Needed: the fixed base of a robot arm, 400 a year. It joins a column to the arm's first turning joint and takes in the supply cable.

Heights are from the underside, positions from the vertical axis.
- Column: four M8 screws on a 206 mm square; two 5 mm pins, 6 mm proud, a round one at (−80, 108) and a diamond one at (108, −80).
- Joint: a Ø222 spigot, 16 mm long, enters from the top at height 170. Twelve radial M5 countersunk screws hold it at height 160, every 30° from 15°, the first moved to 20°.
- A rubber band covers the screws on a Ø231 seat 17 mm long, its top 3 mm at Ø229.4 for a sealing strip.
- Cable gland: M32 × 1.5, Ø46 flange, at height 65, facing −y.
- Underneath: a Ø224 cover, 1.9 mm thick, four M3 screws on Ø215, nothing proud of the underside.
- Two M5 earth terminals inside.
- Loads: 950 N m tilting, 700 N m twisting.
- IP54, 0 to 45 °C.

This is a hollow drum with a wide foot and bosses inside, so I cast it in sand from A356 round one core, with machining from below, from above and all round the side.

The drum narrows from 241 mm near the foot to 234 mm at the top, which gives the pattern its draft. Its wall is about 9 mm. Tilting stresses it only by roughly 950,000/(π × 114² × 9) = 2.6 MPa. The socket is the critical place: between bore and band seat 4.5 mm remain, and the countersinks take about 3.2 mm of that. A 3 mm ledge under the bore stops the spigot.

The foot is 254 mm square, so the M8 heads stand outside the drum on spot faces 15 mm up. The gland gets a flat, 48 mm across, sunk into the drum, and a boss inside that leaves 7.5 mm of thread. Below, a recess 6 mm deep takes the cover and its screw heads. Two lugs above it carry the earth terminals.

The model, in CadQuery:

```python
"""Base."""

import math
import cadquery as cq

SHOULDER_H = 300
SHOULDER_PORT_Z = 129
CLEARANCE = {5: 5.5, 8: 9}
SINK = 2.24  # ISO 10642 head, in diameters
LEAD_IN = 0.5
STOCK = 2
CORE_PRINT = 25
HEAVY_WALL = 9
SEAM = 1
BAND_RECESS = 1.5
STRIP_T = 0.8
STRIP_LAP = 3
CLOCKING = 5  # one screw stands this many degrees off its place, so that the links fit one way only

JOINT_OD, JOINT_BORE, JOINT_M, JOINT_N = 234, 222, 5, 12
JOINT_DEPTH, JOINT_AT = 16, 10
JOINT_BAND = JOINT_DEPTH + 1
JOINT_SEAT = JOINT_OD - 2 * BAND_RECESS
JOINT_LAND = JOINT_SEAT - 2 * STRIP_T

FOOT, FOOT_T, FOOT_CORNER, FOOT_SQUARE, FOOT_SPOT = 254, 17, 18, 206, 18
BASE_H, BASE_D = SHOULDER_H - SHOULDER_PORT_Z - SEAM, 241
BASE_PINS = [(-80, 108), (108, -80)]
PIN_D, PIN_DEPTH = 5.03, 9
LEDGE_D = 206
LEDGE_H = 14
COVER_D = 224
COVER_DEPTH = 6
COVER_PCD = 215
GLAND_D = 32
GLAND_Z = 65
GLAND_SEAT = 115.5
GLAND_SEAT_D = 48
GLAND_BOSS = 108
# one for the cabinet's earth wire, one for the arm's
EARTH_LUG_R, EARTH_LUG_ANGLES, EARTH_LUG_W, EARTH_LUG_UNDER = 94, (295, 335), 14, 7.5


def polar(r, angle):
    return r * math.cos(math.radians(angle)), r * math.sin(math.radians(angle))


def corners(outline):
    """The (radius, z) corners of a turned outline of (diameter, z) or (diameter, z, chamfer)."""
    points, out = [(p[0] / 2, p[1]) for p in outline], []
    for k, (row, p) in enumerate(zip(outline, points)):
        if len(row) < 3:
            out.append(p)
            continue
        for q in (points[k - 1], points[(k + 1) % len(points)]):
            share = row[2] / math.dist(p, q)
            out.append((p[0] + (q[0] - p[0]) * share, p[1] + (q[1] - p[1]) * share))
    return out


def turned(outline):
    return cq.Workplane("XZ").polyline(corners(outline)).close().revolve(360, (0, 0, 0), (0, 1, 0))


def level(z):
    return cq.Workplane("XY", origin=(0, 0, z))


def base_blank():
    foot = (
        cq.Sketch()
        .rect(FOOT, FOOT)
        .vertices()
        .chamfer(FOOT_CORNER)
        .reset()
        .vertices()
        .fillet(8)
        .reset()
    )
    return (
        level(-STOCK)
        .placeSketch(foot)
        .extrude(FOOT_T + STOCK, taper=2)
        .faces(">Z")
        .edges()
        .fillet(2)
        .union(turned([
            (0, FOOT_T), (BASE_D + 5, FOOT_T), (BASE_D, FOOT_T + 3),
            (JOINT_OD, BASE_H + STOCK), (0, BASE_H + STOCK),
        ]))
    )


def base_core():
    neck = JOINT_BORE - 2 * STOCK - 2
    core = turned([
        (0, -CORE_PRINT), (LEDGE_D - 4, -CORE_PRINT), (LEDGE_D, -STOCK), (LEDGE_D, LEDGE_H),
        (BASE_D - 2 * HEAVY_WALL, LEDGE_H, 2), (neck, BASE_H - JOINT_DEPTH - 4),
        (neck, BASE_H + STOCK), (neck - 4, BASE_H + CORE_PRINT), (0, BASE_H + CORE_PRINT),
    ])
    boss = turned([(27, 0), (GLAND_SEAT_D - 4, 0), (GLAND_SEAT_D + 24, 18), (14, 18)])
    core = core.cut(boss.rotate((0, 0, 0), (1, 0, 0), 90).translate((0, -GLAND_BOSS, GLAND_Z)))
    lug = (
        level(EARTH_LUG_UNDER)
        .center(EARTH_LUG_R + 15, 0)
        .slot2D(30 + EARTH_LUG_W, EARTH_LUG_W)
        .extrude(FOOT_T - EARTH_LUG_UNDER)
    )
    for angle in EARTH_LUG_ANGLES:
        core = core.cut(lug.rotate((0, 0, 0), (0, 0, 1), angle))
    return core


def socket_cut():
    """What is machined away for a socket: the stock on its mouth, its bore and the seat of the band."""
    return turned([
        (0, 8), (JOINT_OD + 8, 8), (JOINT_OD + 8, -JOINT_BAND), (JOINT_SEAT, -JOINT_BAND),
        (JOINT_SEAT, -STRIP_LAP), (JOINT_LAND, -STRIP_LAP), (JOINT_LAND, 0),
        (JOINT_BORE, 0, LEAD_IN), (JOINT_BORE, -JOINT_DEPTH), (0, -JOINT_DEPTH),
    ])


base = base_blank().cut(base_core())
base = base.cut(level(-2 * STOCK).rect(2 * FOOT, 2 * FOOT).extrude(2 * STOCK))
base = base.cut(level(0).circle(COVER_D / 2 + 0.5).extrude(COVER_DEPTH))
base = base.cut(socket_cut().translate((0, 0, BASE_H)))

# foot screws and earth lugs
foot_places = [(x * FOOT_SQUARE / 2, y * FOOT_SQUARE / 2) for x in (-1, 1) for y in (-1, 1)]
earth_lugs = [polar(EARTH_LUG_R, a) for a in EARTH_LUG_ANGLES]
base = base.cut(level(FOOT_T - STOCK).pushPoints(foot_places + earth_lugs).circle(FOOT_SPOT / 2).extrude(5))
base = base.cut(level(0).pushPoints(foot_places).circle(CLEARANCE[8] / 2).extrude(FOOT_T))
base = base.cut(level(EARTH_LUG_UNDER).pushPoints(earth_lugs).circle(5 / 2).extrude(FOOT_T - EARTH_LUG_UNDER))

# reamed pin holes, with their drill points
pin_core, pin_floor = PIN_D - 0.2, PIN_DEPTH + 0.6
pin_hole = turned([
    (0, 0), (PIN_D, 0), (PIN_D, PIN_DEPTH), (pin_core, PIN_DEPTH),
    (pin_core, pin_floor), (0, pin_floor + 0.3 * pin_core),
])
for x, y in BASE_PINS:
    base = base.cut(pin_hole.translate((x, y, 0)))

# cover screws
cover_places = [polar(COVER_PCD / 2, 45 + 90 * k) for k in range(4)]
base = base.cut(level(COVER_DEPTH).pushPoints(cover_places).circle(3 / 2).extrude(LEDGE_H - COVER_DEPTH))

# cable gland
gland_place = cq.Workplane("XZ", origin=(0, -GLAND_SEAT, GLAND_Z))
base = base.cut(gland_place.circle(GLAND_SEAT_D / 2).extrude(10))
base = base.cut(gland_place.circle(GLAND_D / 2).extrude(GLAND_BOSS - GLAND_SEAT))

# radial screws of the socket, countersunk
screw_d, sink = CLEARANCE[JOINT_M], SINK * JOINT_M
screw_depth = (JOINT_OD - JOINT_BORE) / 2
screw_hole = (
    turned([
        (0, 0.4), (sink + 0.8, 0.4), (screw_d, (screw_d - sink) / 2),
        (screw_d, -screw_depth), (0, -screw_depth),
    ])
    .rotate((0, 0, 0), (0, 1, 0), 90)
    .translate((JOINT_SEAT / 2 - 0.3, 0, BASE_H - JOINT_AT))
)
first, *others = [(k + 0.5) * 360 / JOINT_N for k in range(JOINT_N)]
for angle in [first + CLOCKING, *others]:
    base = base.cut(screw_hole.rotate((0, 0, 0), (0, 0, 1), angle))

result = base
```
